The shell of a conveyor's drive pulley: it takes torque from two pressed-in steel discs and moves the belt by friction. One per machine, 400 a year.

Datum is the pulley's middle. The discs are 74.06 mm in diameter and 14 mm wide, with a lead-in 1.5 mm long on the inner edge. Their inner faces must end up 140 mm either side of the middle, positively located. Bearing housings of 58 mm diameter reach in from both ends to 157.3 mm from the middle and must not touch.

The belt is 350 mm wide and runs level with a bed set for an 80 mm pulley. The fixed sides are 360 mm apart. The belt pulls with 1,550 N in total, and the torque is 16 N·m at 47 rpm. The belt has to centre itself without edge guides. Indoors, dry.

Torque passes through press fits alone, so the tube is steel S235, like the discs. The same interference in aluminium would grip about a third as hard. It is turned.

Each end is bored to 74 mm for 38 mm. The step down to the 72.5 mm bore is the shoulder that sets the disc 140 mm from the middle. Outside the disc, the same bore leaves 8 mm all round the bearing housing.

With 0.06 mm interference and a 2.8 mm wall, the pressure is about 210,000 × 0.06 × 2 × 2.8 / 74² = 13 MPa. At friction 0.1, each disc then holds well over 100 N·m, against 16.

The tube is 356 mm long, 3 mm more than the belt on each side. Its middle third is straight at 80 mm, and the ends taper to 79.4 mm. This crown centres the belt.

The part in CadQuery (millimetres):

```python
"""Drive tube."""

import cadquery as cq

PULLEY_D, PULLEY_W = 80, 356
CROWN = 0.6  # on the diameter
TUBE_BORE = 72.5
SEAT_D = 74
DISC_SEAT = 38


def turned(points):
    """A round piece about z, from its half section (r, z)."""
    return cq.Workplane("XZ").polyline(points).close().revolve(360, (0, 0), (0, 1))


def both_ends(half):
    return half + [(r, -z) for r, z in reversed(half)]


seat = DISC_SEAT

end = PULLEY_W / 2

result = turned(both_ends([
    (PULLEY_D / 2, end / 3),
    ((PULLEY_D - CROWN) / 2, end - 0.5),
    ((PULLEY_D - CROWN) / 2 - 0.5, end),
    (SEAT_D / 2 + 0.5, end),
    (SEAT_D / 2, end - 0.5),
    (SEAT_D / 2, end - seat),
    (TUBE_BORE / 2, end - seat),
]))
```
